When a travelling carriage reaches a station, this piece tells it to slow, to stop and, if it runs on, to cut the power. Distances run from the station line in the direction of arrival; heights are from the seat.

With the carriage at the station, an inductive sensor stands over 0 and another over 130 mm. Their faces are 16 mm up and work best at a 4 mm gap. A switch roller, 12 mm in diameter, stands at 230 mm with its underside 19 mm up. It must open 6 mm past the station, which takes 2 mm of lift. It should then be held 4 mm up until the buffers have stopped the carriage, up to 70 mm past the station.

The seat is a bar 20 mm wide with M6 threads at 200 and 339 mm. The station must be adjustable by 10 mm either way. Forty a year.

Both sensors and the switch must shift together when a station is set, so one piece serves all three. It is laser-cut in profile from 20 mm S235 plate, which the inductive sensors detect well.

The target is 12 mm high, for the 4 mm gap, and 172 mm long, so the leading sensor is still over it at the station. Behind it the profile drops to a 5 mm foot for the first screw. Its head stands about as high as the target and could switch a sensor, so both screws lie behind the target.

A 30 degree ramp then climbs to a flat 23 mm up, which lifts the roller 4 mm. The flat starts at 241 mm; the roller reaches half its lift 5 mm earlier, at 236, which is 6 mm past the station. It runs on to 311 mm, beyond the roller's last place at 300 even with the flag shifted 10 mm. Milled slots, 7 mm wide with 20 mm between end centres, give the adjustment.

The part in CadQuery (millimetres):

```python
"""Station flag. Along x from the edge that the sensors meet; y is up. Its far end rises to the cam of the limit switch."""

import math
import cadquery as cq

HEIGHT = 2500


class SENSOR:  # M18 x 1
    stand = 40
    gap = 4


class LIMIT:  # final limit switch, M18 x 1; it opens at half of press
    stand = 42
    press = 4


RAMP = 30  # of its cams
CAM_LEAD = 5  # it opens so far ahead of a cam's flat


class TRAVEL_SENSORS:  # limit: from each sensor out to its switch
    pitch = 130
    limit = 100
    overrun = 6


class FLAG:  # its slots shift a station 10 either way
    w = 20
    h = 12
    target = 172
    cam = 70
    foot = 50
    foot_t = 5
    screw = 28
    slot = 20
    slot_w = 7


FLAG_SEAT_T = 8  # a tapped flat bar on the beam under each flag
FLAG_Z = HEIGHT + FLAG_SEAT_T
FLAG_L = TRAVEL_SENSORS.pitch + TRAVEL_SENSORS.limit + TRAVEL_SENSORS.overrun + CAM_LEAD + FLAG.cam
FLAG_SEAT_L = FLAG_L + FLAG.foot
FLAG_SLOTS = (FLAG.target + FLAG.screw, FLAG_L + FLAG.screw)  # both behind the target, so that no sensor switches on a screw's head


class SENSOR_ARM:
    z = FLAG_Z + FLAG.h + SENSOR.gap + SENSOR.stand
    t = 5


top, flat = SENSOR_ARM.z + SENSOR_ARM.t - LIMIT.stand + LIMIT.press - FLAG_Z, FLAG_L - FLAG.cam
flag = (
    cq.Workplane("XY")
    .polyline([(0, 0), (FLAG_L, 0), (FLAG_L, top), (flat, top), (flat - (top - FLAG.h) / math.tan(math.radians(RAMP)), FLAG.h), (0, FLAG.h)])
    .close()
    .extrude(FLAG.w)
    .union(cq.Workplane("XY").box(FLAG_SEAT_L, FLAG.foot_t, FLAG.w, centered=False))
    .cut(cq.Workplane("XY", origin=(FLAG.target, FLAG.foot_t, 0)).box(FLAG.foot, FLAG.h, FLAG.w, centered=False))
)
slots = (
    cq.Workplane("XZ")
    .pushPoints([(x, FLAG.w / 2) for x in FLAG_SLOTS])
    .slot2D(FLAG.slot + FLAG.slot_w, FLAG.slot_w)
    .extrude(-FLAG.foot_t)
)

result = flag.cut(slots)
```
